Close a drone's arm from below and stand the drone on the ground with the same piece. Origin: hinge axis, ground level; x toward the motor.

The arm is a channel, 6.4 mm wide outside and 3.2 inside as far as x 30; from there it widens to 8.4 and 5.2 at x 61.8. Its lower edge is at height 28.9 as far as x 35, then climbs to 37.8 at x 51. At x 65.8 it ends in a round pod, 19.8 mm outside and 17.6 inside, with pilots for two 1.4 mm screws at y ±6.1, in bosses that end 1 mm above its lower edge.

The hinge post is 6.2 mm thick. Round it runs a sleeve of the arm, 8.6 mm across, on which three 0.7 mm wires must stay while the arm swings 130°. They leave the channel toward +y, the side to which the arm opens. Over them, from height 31.4 up, the arm's hub is a drum 12 mm across. From below, a sprung bump with 45° flanks and a 0.6 mm tip presses up with 4 to 10 N at radius 4.9. It stands at −84.7° when the arm is folded and −214.7° when open, and should hold the arm against its stops; play takes up to 2.6°.

A hard landing puts 5 N on the foot from any side. 100,000 a year.

One ABS moulding does four jobs here: lid, leg, detent and wire guard.

The lid is 1.4 mm thick and follows the arm's lower edge. Two ribs, 2.8 mm wide, centre it in the channel, and a low round spigot centres it in the pod, where the screws' heads are sunk by 1.2 mm.

The leg is flat and tapers from 8.5 × 5.5 mm at the root to 4.6 × 1.6 mm at the foot. It is hollow from 14 mm up and open at the top, so a core can form it and the root doesn't sink. With 5 N across the foot the worst section lies near 14 mm: 5 × 14 = 70 N mm on about 7.6 mm³ is 9 MPa, well within ABS.

Under the 12 mm hub are two notches, each 4° beyond the bump's place at a stop. That is more than the play, so the bump rests on a flank and pushes the arm home. Above the lid, a 0.9 mm wall leaves a 0.8 mm groove round the sleeve, and the wires can't climb out.

The part in build123d (millimetres):

```python
"""Rear left cover."""

import math
from functools import cache
from build123d import *

SIDES = (-1, 1)
WALL = 1.1  # the pod's and the front leg's
THIN = 1.0  # ribs, and the rear leg's wall
DRAFT = 1.0
STEEP = 0.6
PLAY = 0.2  # between mouldings that move
LEAD_IN = 0.3  # chamfer on bores and spigots
SMALL_CLEAR = 1.6
SMALL_HEAD = 3.0
REAR_HINGE = (45.2, 12.3)
FRONT_HINGE = (31.5, 99)
PIVOT = 6.2
PIVOT_PLAY = 0.1
HUB_R = 6.0
WIRE_NOTCH = 2.5
GATE_FLAT = 0.5
WIRE_GUARD = 0.9  # a wall that keeps the wires on the sleeve; the angle from the arm at which it ends stands with its arm
BUMP_R = 4.9
BUMP_LONG = 2.0
BUMP_TIP = 0.6
NOTCH_DEEP = 0.6
NOTCH_PAST = 4  # degrees beyond each stop, more than the play of bump and hub, so that the flank holds the arm against it
COVER, POD_D, DECK = 1.4, 19.8, 1.4
ARM_ROOT, ARM_TIP, ARM_FLARE = 3.2, 4.2, 30  # half widths, and where the beam begins to widen
ARM_EDGE, ARM_BEND = 1.1, 20
ARMS = {
    "front": dict(hinge=FRONT_HINGE, motor=(40.7, 34), swing=135, sense=1, tail=190, hub=44.2, deck=50, side=1.2, roof=1.3, root=5.6, wire=-45, guard=115, peg=(-70, 4.8),
                  under=[(10, 32.7), (52, 36.2)], top=[(12, 44.2), (50, 45.5)]),
    "rear": dict(hinge=REAR_HINGE, motor=(48.3, 78), swing=130, sense=-1, tail=172, hub=36.5, deck=54, side=1.6, roof=2.0, root=7, wire=-135, guard=135, peg=(90, 1.8),
                 under=[(35, 27.5), (51, 36.4)], top=[(35, 35.5), (54, 47.5)]),
}
POD_SCREW_R, POD_SPIGOT, POD_RECESS = 6.1, 1.0, 1.2
COVER_KEYS = (14, 29)  # ribs that centre the cover in the channel
FRONT_LEG, FRONT_LEG_D = (-4.7, -1.4), (5.1, 7.8)  # from the motor's axis; at the foot and at the root
REAR_LEG, REAR_LEG_FOOT, REAR_LEG_LEAN = (-11.5, -1), (2.3, 0.8, 0.7), 2.5  # its foot's place from the motor's axis, the foot's half sizes and corner, and the degrees that it leans in
REAR_LEG_BORE = 14  # it is hollow from this height up


def polar(r, angle, centre=(0, 0)):
    return centre[0] + r * math.cos(math.radians(angle)), centre[1] + r * math.sin(math.radians(angle))


def lean(high, draft=DRAFT):
    return abs(high) * math.tan(math.radians(draft))


def oblong(x0, x1, y0, y1, r=0):
    return [(x0, y0, r), (x1, y0, r), (x1, y1, r), (x0, y1, r)]


def corners(points):
    """Each corner of an outline, with the ways to its neighbours and its radius."""
    spots = [Vector(*p[:2]) for p in points]
    for k, here in enumerate(spots):
        yield here, (spots[k - 1] - here).normalized(), (spots[(k + 1) % len(spots)] - here).normalized(), (*points[k], 0)[2]


def inset(points, by):
    """An anticlockwise outline with every side moved inward."""
    moved = []
    for here, back, on, r in corners(points):
        left, right = Vector(back.Y, -back.X), Vector(-on.Y, on.X)
        spot = here + (left + right) * (by / (1 + left.dot(right)))
        moved.append((spot.X, spot.Y, r and max(r - math.copysign(1, on.cross(back).Z) * by, 0.3)))
    return moved


def outline(points, plane=Plane.XY, at=0):
    """A sketch of straight sides and round corners, on a plane's offset."""
    runs, edges = [], []
    for here, back, on, r in corners(points):
        half = math.radians(back.get_angle(on)) / 2
        reach = r / math.tan(half)
        runs.append((here + back * reach, here + (back + on).normalized() * (r / math.sin(half) - r), here + on * reach))
    for run, following in zip(runs, runs[1:] + runs[:1]):
        if (run[0] - run[2]).length > 1e-6:
            edges.append(Edge.make_three_point_arc(*run))
        edges.append(Edge.make_line(run[2], following[0]))
    return plane.offset(at) * Face(Wire(edges))


def pad(points, start, end, draft=DRAFT, mode=Mode.ADD, plane=Plane.XY):
    """Extrudes an outline from start to end; it narrows by the draft on its way."""
    if draft:
        return loft([outline(points, plane, start), outline(inset(points, lean(end - start, draft)), plane, end)], ruled=True, mode=mode)
    return extrude(outline(points, plane, start), abs(end - start), dir=plane.z_dir * math.copysign(1, end - start), mode=mode)


def bosses(spots, d, start, end, draft=DRAFT, mode=Mode.ADD, plane=Plane.XY):
    """Round bosses, d across at start and narrower by the draft at end."""
    high, way = abs(end - start), plane.z_dir * math.copysign(1, end - start)
    feet = [Plane(plane.from_local_coords((*spot, start)), x_dir=plane.x_dir, z_dir=way) for spot in spots]
    return add([Solid.make_cone(d / 2, d / 2 - lean(high, draft), high, foot) if draft else Solid.make_cylinder(d / 2, high, foot) for foot in feet], mode=mode)


def holes(spots, d, start, end, draft=0, plane=Plane.XY):
    return bosses(spots, d, start, end, draft, Mode.SUBTRACT, plane)


def bores(spots, d, mouth, end, draft=STEEP, plane=Plane.XY):
    """Holes with a lead-in."""
    holes(spots, d, mouth, end, draft, plane)
    holes(spots, d + 2 * LEAD_IN, mouth, mouth + math.copysign(1.2 * LEAD_IN, end - mouth), 45, plane)


ALONG_X = Plane.YZ  # sketches in (y, z), offsets in x
ALONG_Y = Plane((0, 0, 0), x_dir=(1, 0, 0), z_dir=(0, -1, 0))  # sketches in (x, z), offsets in -y


def reach(kind):
    return math.dist(ARMS[kind]["hinge"], ARMS[kind]["motor"])


def heading(kind):
    """Where the folded right arm points."""
    (x0, y0), (x1, y1) = ARMS[kind]["hinge"], ARMS[kind]["motor"]
    return math.degrees(math.atan2(y1 - y0, x1 - x0))


def arm_under(kind):
    return ARMS[kind]["under"][0][1]


def under_pod(kind):
    return ARMS[kind]["under"][1][1]


def arm_top(kind):
    return ARMS[kind]["top"][0][1]


@cache
def above(kind, line, lift=0):
    """All that lies above an arm's "under" or "top" line."""
    (x0, z0), (x1, z1) = ARMS[kind][line]
    with BuildPart() as room:
        pad(inset([(-20, z0), (x0, z0, ARM_BEND), (x1, z1, ARM_BEND), (95, z1), (95, 80), (-20, 80)], lift), -25, 25, 0, plane=ALONG_Y)
    return room.part


def beam_plan(kind, wall=0):
    half = [(-wall * 2, ARM_ROOT), (ARM_FLARE, ARM_ROOT, 100), (reach(kind) - 4, ARM_TIP)]
    return inset([(p[0], -p[1], *p[2:]) for p in half] + half[::-1], wall)


@cache
def arm_skin(kind, walls=0):
    """Beam and pod of an arm with its cover, or the room so many walls inside them. The arm opens toward +y."""
    under, motor, wall = arm_under(kind), [(reach(kind), 0)], walls * ARMS[kind]["side"]
    with BuildPart() as body:
        pad(beam_plan(kind, wall), under + COVER - 2, under + 26, STEEP)
        add(above(kind, "top", -walls * ARMS[kind]["roof"]), mode=Mode.SUBTRACT)
        if not wall:
            sides = [e for e in body.edges() if e.center().Z > arm_top(kind) - 0.1 and abs((e @ 1 - e @ 0).X) > 0.01]
            fillet(sides, ARM_EDGE)
        with BuildPart() as pod:
            bosses(motor, POD_D - 2 * walls * WALL, under_pod(kind) - 4, ARMS[kind]["deck"] - walls * DECK, STEEP)
            if not wall:
                fillet(pod.edges().sort_by(Axis.Z)[-1], 0.5)
    return body.part


def rounded_box(half_wide, half_long, r):
    return oblong(-half_wide, half_wide, -half_long, half_long, r)


def vee(face, high, tip):
    """A right-angled ridge with a round tip, on a face. A ridge with the bump's tip stands so high."""
    apex = high + BUMP_TIP * (math.sqrt(2) - 1)
    return [(-apex - 0.1, face - 0.1), (apex + 0.1, face - 0.1), (0, face + apex, tip)]


def pod_screws(kind):
    return [(reach(kind), side * POD_SCREW_R) for side in SIDES]


def hub_disc(start, end, draft):
    """A disc as wide as the hub, with the gate's flat at its back."""
    with BuildPart() as disc:
        bosses([(0, 0)], 2 * HUB_R, start, end, draft)
        pad(oblong(GATE_FLAT - HUB_R, HUB_R + 1, -HUB_R - 1, HUB_R + 1), start, end, draft, Mode.INTERSECT)
    return disc.part


def under_line(kind, x):
    (x0, z0), (x1, z1) = ARMS[kind]["under"]
    return z0 + (z1 - z0) * min(max((x - x0) / (x1 - x0), 0), 1)


def detent(kind):
    """Where the sprung bump lies, seen from the folded arm."""
    return ARMS[kind]["sense"] * (ARMS[kind]["tail"] - heading(kind))


def front_leg(wall=0, mode=Mode.ADD):
    """The front leg, or with a wall the bore in it."""
    high = under_pod("front")
    taper = math.degrees(math.atan((FRONT_LEG_D[1] - FRONT_LEG_D[0]) / 2 / high))
    bosses([(reach("front") + FRONT_LEG[0], FRONT_LEG[1])], FRONT_LEG_D[0] - 2 * wall, wall, high + COVER + POD_SPIGOT + 0.5, -taper, mode)


def rear_leg(wall=0, mode=Mode.ADD):
    """The rear leg, or with a wall the bore in it. Its inner face has only the mould's draft"""
    axis = Plane(Pos(reach("rear") + REAR_LEG[0], REAR_LEG[1]) * Rot(X=-REAR_LEG_LEAN))
    taper, start = REAR_LEG_LEAN + STEEP, REAR_LEG_BORE if wall else 0
    pad(inset(rounded_box(*REAR_LEG_FOOT), wall - lean(start, taper)), start, under_pod("rear") + 1 + 2 * wall, -taper, mode, axis)


@cache
def cover(kind):
    """Closes the channel from below, and carries the leg, the hub's notched ring and the wires' guard."""
    under, pod_under, long = arm_under(kind), under_pod(kind), reach(kind)
    with BuildPart() as body:
        add(arm_skin(kind))
        add(above(kind, "under"), mode=Mode.INTERSECT)
        add(above(kind, "under", COVER), mode=Mode.SUBTRACT)
        add(hub_disc(under, under + COVER, 0))
        with BuildPart():
            start, top = ARM_ROOT + PLAY, under + COVER + WIRE_NOTCH - 0.1
            bosses([(0, 0)], 2 * HUB_R, under + COVER, top, STEEP)
            holes([(0, 0)], 2 * (HUB_R - WIRE_GUARD), under + COVER, top)
            pad([(0, 0), (0, start), (9, start), (9, 9), polar(10, ARMS[kind]["guard"])], under + COVER, top, 0, Mode.INTERSECT)
        bores([(0, 0)], PIVOT + PIVOT_PLAY, under, under + COVER)
        for angle in (detent(kind) + NOTCH_PAST, detent(kind) - ARMS[kind]["swing"] - NOTCH_PAST):
            pad(vee(under, NOTCH_DEEP, BUMP_TIP - 0.1), BUMP_R - BUMP_LONG / 2 - 0.15, HUB_R + 0.5, 0, Mode.SUBTRACT, ALONG_X.rotated((0, 0, angle)))
        for x in COVER_KEYS:
            half = ARM_ROOT - ARMS[kind]["side"] - PLAY
            pad(oblong(x - THIN / 2, x + THIN / 2, -half, half), under_line(kind, x) + COVER / 2, under_line(kind, x) + COVER + 0.8, 0)
        with BuildPart() as leg:
            if kind == "front":
                front_leg()
            else:
                rear_leg()
            fillet(leg.faces().sort_by(Axis.Z)[0].edges(), 0.6)
            add(above(kind, "under", COVER / 2), mode=Mode.SUBTRACT)
        bosses([(long, 0)], POD_D - 2 * WALL - 2 * PLAY, pod_under + COVER, pod_under + COVER + POD_SPIGOT, 10)  # centres it in the pod and stiffens the leg's root
        if kind == "front":
            front_leg(WALL, Mode.SUBTRACT)
        else:
            rear_leg(THIN, Mode.SUBTRACT)
        holes(pod_screws(kind), SMALL_HEAD, pod_under, pod_under + POD_RECESS)
        holes(pod_screws(kind), SMALL_CLEAR, pod_under, pod_under + 3)
    return body.part


result = cover('rear')
```
